At the end of each arm of a drone, two identical shells close on each other and carry one motor above and one below. Design the shell; 160 are needed a year.

Datum: motor axis, with z = 0 on the joint plane and x pointing away from the hub. The second shell is turned 180° about x.

- Arm: 25.4 mm tube on the x axis, ending at x = −40; 3 mm locating pin at x = −58.2.
- Two 9.5 mm stays in the joint plane, their inner ends at (−10.6, ±47.4), with M3 cross holes at (−5, ±53) and (7.8, ±65.8).
- Motor: 84 mm across, four M3 on a 36 mm circle at 45°; leads at (0, 27).
- Speed controller inside: 52 × 32 mm, 9.5 deep, cooled through its plate; M3 ears at (12, 22.5) and (−12, −22.5), 3 mm off the plate's face.
- Lamp unit 33.8 × 14.8 mm with round ends, at the outer end, centred on z = 0.
- Load: 66 N thrust and 2 N m.
- Outdoors; air must reach the inside.

The shell must hold an arm and two stays, cool a controller and carry a motor. I mill it from 6061, which conducts heat well and needs no mould.

It is a cup of 42 mm radius, to match the motor, and 18 mm high, with a 2.5 mm wall and a 3 mm floor. The motor's screws are countersunk from inside, so the controller's plate lies flat over them. Two 3 mm bosses meet its ears.

The neck is relieved 0.3 mm at the joint. The two halves therefore close on the arm before they touch each other there, and four M3 screws squeeze it. Flat ears 4.5 mm thick bear on the stays.

Screws pass through the −y side and thread into the +y side. Turned over, each half meets its opposite, so one shape serves above and below. Half of the lamp's opening and of two 4.8 mm vents is cut in each joint edge.

The part in build123d (millimetres):

```python
"""Pod half. Two alike close on the arm, the stays and the light. Screws pass the -y side and hold in the other half's +y side."""

from math import cos, hypot, radians, sin, sqrt, tan
from build123d import *

INCH = 25.4
CLEAR = {2.5: 2.9, 3: 3.4, 4: 4.5, 5: 5.5}
DOWEL_SEAT = 2.98
RING_D = 3 / 8 * INCH
ROTOR = 365  # from the drone's centre to a rotor's axis, both along and across the drone
POST = 324
STAY_OFFSET = ROTOR - POST
STAY_BOLTS = (34, 52)
ARM_D = INCH
ARM_FROM = 110
ARM_L = 366
ARM_PIN = 18
POD_R, POD_H, POD_WALL, POD_FLOOR = 42, 18, 2.5, 3
POD_AT = ROTOR * sqrt(2)
NECK_FROM, NECK_TO, NECK_R, NECK_W, NECK_GAP = 44, 86, 15.5, 22, 0.3
NECK_BOLTS, NECK_BOLT_Y, NECK_SEAT, NECK_SPOT = (-53, -77), 18, 5.5, 6
EAR_T, EAR_TIP, VENT_D, VENT_ANGLE = 4.5, 60, 4.8, 50
POD_RIB_D, POD_RIB_ANGLE = 8, 35
LIGHT_W = 34
LIGHT_H = 15
MOTOR_PCD = 36
MOTOR_LEAD = (0, 27)
CONTROLLER_EARS = [(12, 22.5), (-12, -22.5)]
CONTROLLER_BOSS = 3
X = Vector(1, 0, 0)
Z = Vector(0, 0, 1)
UP, DOWN = (Align.CENTER, Align.CENTER, Align.MIN), (Align.CENTER, Align.CENTER, Align.MAX)
CUT = Mode.SUBTRACT
BOTH = (1, -1)


def at(point, z=Z, x=None):
    """A place at the point, with its own z, and x if that matters."""
    return Location(Plane(origin=point, z_dir=z, x_dir=x))


def polar(r, angle):
    return r * cos(radians(angle)), r * sin(radians(angle))


def four(x, y):
    return [(x, y), (-x, y), (-x, -y), (x, -y)]


def outline(corners):
    """A face through corners (x, y) or (x, y, radius)."""
    runs = []
    for before, corner, after in zip([corners[-1], *corners], corners, [*corners[1:], corners[0]]):
        p = Vector(corner[:2])
        if len(corner) == 2:
            runs.append([p])
            continue
        a, b = (Vector(before[:2]) - p).normalized(), (Vector(after[:2]) - p).normalized()
        r, half = corner[2], radians(a.get_angle(b)) / 2
        runs.append([p + a * (r / tan(half)), p + (a + b).normalized() * (r / sin(half) - r), p + b * (r / tan(half))])
    edges = []
    for run, following in zip(runs, [*runs[1:], runs[0]]):
        if len(run) == 3:
            edges.append(Edge.make_three_point_arc(*run))
        if (run[-1] - following[0]).length > 1e-6:
            edges.append(Edge.make_line(run[-1], following[0]))
    return Face(Wire(edges))


def prism(corners, start, end, plane=Plane.XY, mode=Mode.ADD):
    """Extrudes an outline on the plane from start to end."""
    extrude(plane.offset(start) * outline(corners), end - start, dir=plane.z_dir, mode=mode)


def disc(d, start, end, *centres, mode=Mode.ADD):
    with Locations(*[(x, y, start) for x, y in centres or [(0, 0)]]):
        Cylinder(d / 2, end - start, align=UP, mode=mode)


def slab(xs, ys, zs, r=0, mode=Mode.ADD):
    (x0, x1), (y0, y1) = sorted(xs), sorted(ys)
    prism([(x, y, r) if r else (x, y) for x, y in ((x0, y0), (x1, y0), (x1, y1), (x0, y1))], *sorted(zs), mode=mode)


def hole(d, depth, *places):
    """Holes that go in against each place's z."""
    with Locations(*places):
        Cylinder(d / 2, depth, align=DOWN, mode=CUT)


def cross_hole(d, *places, length=40):
    with Locations(*places):
        Cylinder(d / 2, length, mode=CUT)


def countersunk(*places):
    """Clearance and seat for ISO 10642 M3."""
    hole(CLEAR[3], 12, *places)
    with Locations(*places):
        Cone(CLEAR[3] / 2, 3.4, 3.4 - CLEAR[3] / 2, align=DOWN, mode=CUT)


EAR = Rot(0, 0, -45) * Pos(0, -STAY_OFFSET)  # x runs along the stay
EAR_TOP = RING_D / 2 + EAR_T
POD_PIN_X = ARM_FROM + ARM_L - ARM_PIN - POD_AT
MOTOR_SCREWS = [polar(MOTOR_PCD / 2, 45 + 90 * k) for k in range(4)]


def ear(s, v, side=1):
    """A point s along a stay and v toward the pod's nose."""
    p = (EAR * Pos(s, v)).position
    return p.X, side * p.Y


with BuildPart() as p:
    with BuildSketch() as body:
        Circle(POD_R)
        add(outline([(0, -NECK_W), (0, NECK_W), (-NECK_FROM, NECK_W), (-NECK_FROM, -NECK_W)]))
        fillet([v for v in body.vertices() if -POD_R < v.X < 0], 6)
    extrude(amount=POD_H)
    with BuildSketch(Plane.XY.offset(RING_D / 2)) as ears:
        add(body.sketch.moved(Location()))
        for side in BOTH:
            add(outline([ear(0, 8, side), ear(14, -6.5, side), (*ear(EAR_TIP, -6.5, side), 4), (*ear(EAR_TIP, 6.5, side), 4), ear(33, 33, side)][::side]))
        fillet([v for v in ears.vertices() if abs(hypot(v.X, v.Y) - POD_R) < 0.01 and abs(v.Y) > NECK_W + 4], 5)
    extrude(amount=EAR_T)
    with BuildSketch() as ribs:  # each side of the light
        Circle(POD_R)
        with Locations(*[polar(POD_R - 1.5, side * POD_RIB_ANGLE) for side in BOTH]):
            Circle(POD_RIB_D / 2)
        fillet([v for v in ribs.vertices() if abs(hypot(v.X, v.Y) - POD_R) < 0.01 and abs(v.Y) > 1], 3.5)
    extrude(amount=EAR_TOP)
    with BuildSketch(Plane.YZ.offset(-NECK_TO)) as neck:
        Circle(NECK_R)
        Rectangle(2 * NECK_W, 2 * NECK_SEAT)
        fillet([v for v in neck.vertices() if abs(v.X) < NECK_R and v.Y > 1], 6)
        split(bisect_by=Plane.XZ, keep=Keep.BOTTOM)
    extrude(amount=NECK_TO - NECK_FROM)
    slab((-NECK_TO - 1, -NECK_FROM), (-30, 30), (0, NECK_GAP), mode=CUT)
    disc(2 * (POD_R - POD_WALL), 0, POD_H - POD_FLOOR, mode=CUT)
    disc(7, POD_H - POD_FLOOR - CONTROLLER_BOSS, POD_H - POD_FLOOR, *CONTROLLER_EARS)
    disc(3, 0, POD_H, *CONTROLLER_EARS, mode=CUT)
    cross_hole(ARM_D, at((-NECK_TO + 26, 0, 0), X), length=56)
    prism([(y, z, LIGHT_H / 2) for y, z in four(LIGHT_W / 2, LIGHT_H / 2)], 30, POD_R + 1, Plane.YZ, CUT)
    for side in BOTH:  # vents, half of each in this joint edge
        cross_hole(VENT_D, at((*polar(POD_R, side * VENT_ANGLE), 0), (*polar(1, side * VENT_ANGLE), 0)), length=10)
    countersunk(*[at((x, y, POD_H - POD_FLOOR), -Z) for x, y in MOTOR_SCREWS])
    hole(8, POD_FLOOR, (*MOTOR_LEAD, POD_H))
    hole(DOWEL_SEAT, 8, (POD_PIN_X, 0, POD_H))
    for side, d in ((1, CLEAR[3]), (-1, 3)):
        disc(d, 0, POD_H, *[ear(s, 0, side) for s in STAY_BOLTS], *[(x, -side * NECK_BOLT_Y) for x in NECK_BOLTS], mode=CUT)
    disc(NECK_SPOT, NECK_SEAT, POD_H, *[(x, -NECK_BOLT_Y) for x in NECK_BOLTS], mode=CUT)

result = p.part
```
